This corner joins a drone's side rail, its end member and a folding arm. One piece serves rear right and, turned over, front right: 2,000 a year.

Datum: aircraft centre at frame mid-height; x right, y back, z up.
- Rail: outer face x = 158, 40 mm high, ends at y = 206. M4 threads at y = 167 and 199, 4 mm pin holes at y = 190, all at z = ±16.
- End member: outer face y = 260, ends at x = 118. M4 threads at x = 79 and 111, pin holes at x = 103, z = ±16.
- Arm hinge: its flat back centres on (162.1, 235.8, 0) and faces out at 38° from x toward y. Four M5 holes at ±16 across and ±11.5 up, turned 13° clockwise seen from inside; 27 mm cable way in the middle.
- Canopy, on the front right piece only: M3 screw from above at (139, -258). As the piece lies at the rear, that thread opens downward at (139, 258).

The arm lifts 220 N, 473 mm from that face. Yawing twists the rail by an estimated 54 N m.

Three faces at odd angles must be held stiffly, so I use one solid bracket: a 6061-T6 forging, profiled on the mill and drilled in a jig. It is 40 mm high, as the rail is, with a constant outline that works either way up.

An 8 mm wall stands square to the arm. The arm's 220 x 473 = 104 N m pulls on the lower pair of M5 screws, about 31 mm below the top edge, with some 1.7 kN each. The wall is tapped right through for them.

The flange on the rail is 8 mm thick, because the twist of yawing goes through it. The one on the end member is 5 mm. Each flange has four 4.5 mm screw holes and two 4 mm pin holes. The pins carry the arm's moment into the bars, so the screws need not hold it by friction.

The part in CadQuery (millimetres):

```python
"""Right corner."""

import math
import cadquery as cq

PITCH = {2.5: 0.45, 3: 0.5, 4: 0.7, 5: 0.8, 6: 1, 8: 1.25}
TAP_DRILL = {3: 2.5, 4: 3.3, 5: 4.2, 6: 5}
CLEAR = {3: 3.4, 4: 4.5, 5: 5.5, 6: 6.6}
DRILL_POINT = 118
ARM_ROOT = (170, 242)
ARM_ANGLE = 38
HINGE_LEAN = 13  # front arms fold upward and rear arms downward, so that they cross with the rear blades between them
ROOT_T = 10
ROOT_HALF_W = 22
ROOT_SCREWS = [(y, z) for y in (-16, 16) for z in (-11.5, 11.5)]
CABLE_WAY_D = 27
BAR_W = 17
BAR_H = 40
BAR_CHORD = 8
CHORD_Z = (BAR_H - BAR_CHORD) / 2
RAIL_IN = 141
RAIL_OUT = RAIL_IN + BAR_W
END_OUT = 260
CORNER_FLANGE_T, CORNER_WALL_T = 5, 8
RAIL_FLANGE_T = 8  # the corner's flange on the rail carries the frame's twist as the aircraft yaws
CORNER_RAIL_SCREWS, CORNER_END_SCREWS = (167, 199), (79, 111)
CORNER_RAIL_DOWEL = 190
CORNER_END_DOWEL = 103
DOWEL_D = 4
WING_SCREW = (139, 258)


def sin(angle):
    return math.sin(math.radians(angle))


def cos(angle):
    return math.cos(math.radians(angle))


def tan(angle):
    return math.tan(math.radians(angle))


def polar(r, angle, centre=(0, 0)):
    return (centre[0] + r * cos(angle), centre[1] + r * sin(angle))


CHORDS = (-CHORD_Z, CHORD_Z)


def corner_outline():
    """The rear right corner in plan: a wall square to the arm, with a flange on the rail and one on the end member."""
    face, back = (polar(-depth, ARM_ANGLE, ARM_ROOT) for depth in (ROOT_T, ROOT_T + CORNER_WALL_T))
    shoulder = polar(ROOT_HALF_W, ARM_ANGLE - 90, face)
    out_x, out_y = RAIL_OUT + RAIL_FLANGE_T, END_OUT + CORNER_FLANGE_T
    rail_tip, end_tip = CORNER_RAIL_SCREWS[0] - 8, CORNER_END_SCREWS[0] - 8
    return [
        (RAIL_OUT, rail_tip), (out_x, rail_tip, 1), (out_x, shoulder[1] - (shoulder[0] - out_x) * tan(ARM_ANGLE), 6.5), (*shoulder, 1),
        (face[0] - (out_y - face[1]) * tan(ARM_ANGLE), out_y, 4), (end_tip, out_y, 1), (end_tip, END_OUT),
        (back[0] - (END_OUT - back[1]) * tan(ARM_ANGLE), END_OUT, 6.5), (RAIL_OUT, back[1] - (RAIL_OUT - back[0]) / tan(ARM_ANGLE), 6.5),
    ]


def make_right_corner():
    outline = corner_outline()
    corner = (
        cq.Workplane("XY", origin=(0, 0, -BAR_H / 2))
        .polyline([p[:2] for p in outline]).close()
        .extrude(BAR_H)
    )
    for p in outline:
        if len(p) > 2:
            corner = corner.edges("|Z").edges(cq.selectors.NearestToPointSelector((p[0], p[1], 0))).fillet(p[2])

    # Cable way and arm screws, square to the arm and leaning with its hinge
    root = cq.Workplane(cq.Plane(
        origin=(*polar(-ROOT_T, ARM_ANGLE, ARM_ROOT), 0),
        xDir=(-sin(ARM_ANGLE) * cos(HINGE_LEAN), cos(ARM_ANGLE) * cos(HINGE_LEAN), sin(HINGE_LEAN)),
        normal=(cos(ARM_ANGLE), sin(ARM_ANGLE), 0),
    ))
    corner = (
        corner.copyWorkplane(root).circle(CABLE_WAY_D / 2).cutBlind(-18)
        .copyWorkplane(root).pushPoints(ROOT_SCREWS).circle(TAP_DRILL[5] / 2).cutBlind(-23)
        .copyWorkplane(root).pushPoints(ROOT_SCREWS).circle(5 / 2).cutBlind(-10)
    )

    # Screws and dowels in the rail flange
    rail = cq.Workplane("YZ", origin=(RAIL_OUT + RAIL_FLANGE_T, 0, 0))
    corner = (
        corner.copyWorkplane(rail).pushPoints([(y, z) for y in CORNER_RAIL_SCREWS for z in CHORDS])
        .circle(CLEAR[4] / 2).cutBlind(-(RAIL_FLANGE_T + 1))
        .copyWorkplane(rail).pushPoints([(CORNER_RAIL_DOWEL, z) for z in CHORDS])
        .circle(DOWEL_D / 2).cutBlind(-(RAIL_FLANGE_T + 1))
    )

    # Screws and dowels in the end flange
    end = cq.Workplane("XZ", origin=(0, END_OUT + CORNER_FLANGE_T, 0))
    corner = (
        corner.copyWorkplane(end).pushPoints([(x, z) for x in CORNER_END_SCREWS for z in CHORDS])
        .circle(CLEAR[4] / 2).cutBlind(6)
        .copyWorkplane(end).pushPoints([(CORNER_END_DOWEL, z) for z in CHORDS])
        .circle(DOWEL_D / 2).cutBlind(6)
    )

    # Tapped hole for the wing screw, from below
    r, tap_depth = TAP_DRILL[3] / 2, 6.5
    depth = tap_depth + 3 * PITCH[3]
    wing_hole = (
        cq.Workplane("XZ", origin=(*WING_SCREW, -BAR_H / 2))
        .polyline([
            (0, 0), (3 / 2, 0), (3 / 2, tap_depth), (r, tap_depth),
            (r, depth), (0, depth + r / tan(DRILL_POINT / 2)),
        ])
        .close()
        .revolve(360, (0, 0, 0), (0, 1, 0))
    )
    return corner.cut(wing_hole)


result = make_right_corner()
```
